Four of these carry a robot's sliding bumper and guide it. Each hangs the bumper from a fixed, powder-coated steel plate 3 mm thick, and travels 8 mm each way along a slot 8.6 mm wide and 23 mm long. The slot's centre line lies 0.5 mm to one side of your axis.

Under the plate comes a gap of 1 mm, then the bumper's rim, 3 mm thick with a 7.2 mm hole, and then the plastic bracket on which your part stands. An M4 screw from above clamps it down to that bracket.

The load is about 2 N of hanging weight, plus knocks at the ends of the slot. A scanner looks across the plate, so stay within 8 mm above it, screw head included. The place is dusty and sometimes damp, and nobody will grease it. 1,200 a year.

The bush must hang, slide and set a gap, so I make it a headed sleeve. The shank is 7 mm long: 3 mm of plate, 1 mm of gap and 3 mm of rim. The screw clamps the bush to the bracket and not to the plate, so the bumper stays free to slide however tight the screw is.

A shank 7 mm across in a 23 mm slot gives the 8 mm each way, and it also pins the rim in its 7.2 mm hole.

The head must not slip into the slot. At 13 mm across it overlaps the edges by 1.7 mm on the wide side and 2.7 mm on the other. It is 1.5 mm thick, so with a button head of 2.2 mm it stands 3.7 mm above the plate.

Brass turns quickly from bar, with a 4.2 mm bore. Nickel plating keeps it from tarnishing and slides on the coating without grease.

CAD program (build123d, mm):

```python
"""Bumper bush."""

import functools
from build123d import *

ABOVE, BELOW = (Align.CENTER, Align.CENTER, Align.MIN), (Align.CENTER, Align.CENTER, Align.MAX)
SLOT_LOW = 135
SLOT_HIGH = 171
LIP_T = 3
LIP_Z = SLOT_LOW - LIP_T
PLATE = 3
BASE_T = 4
BASE_Z, FLOOR_Z, DECK_Z, SHELF_Z, HEAD_Z = 25, SLOT_LOW + 1, SLOT_HIGH, 385, 645  # undersides
BASE_TOP, FLOOR_TOP, DECK_TOP, SHELF_TOP, HEAD_TOP = BASE_Z + BASE_T, *(z + PLATE for z in (FLOOR_Z, DECK_Z, SHELF_Z, HEAD_Z))
BUSH_SHANK = (7, FLOOR_TOP - LIP_Z)
BUSH_HEAD = (13, 1.5)
BUSH_BORE = 4.2


@functools.cache
def make_bumper_bush():
    with BuildPart() as bush:
        Cylinder(BUSH_SHANK[0] / 2, BUSH_SHANK[1], align=BELOW)
        Cylinder(BUSH_HEAD[0] / 2, BUSH_HEAD[1], align=ABOVE)
        Hole(BUSH_BORE / 2)
    return bush.part


result = make_bumper_bush()
```
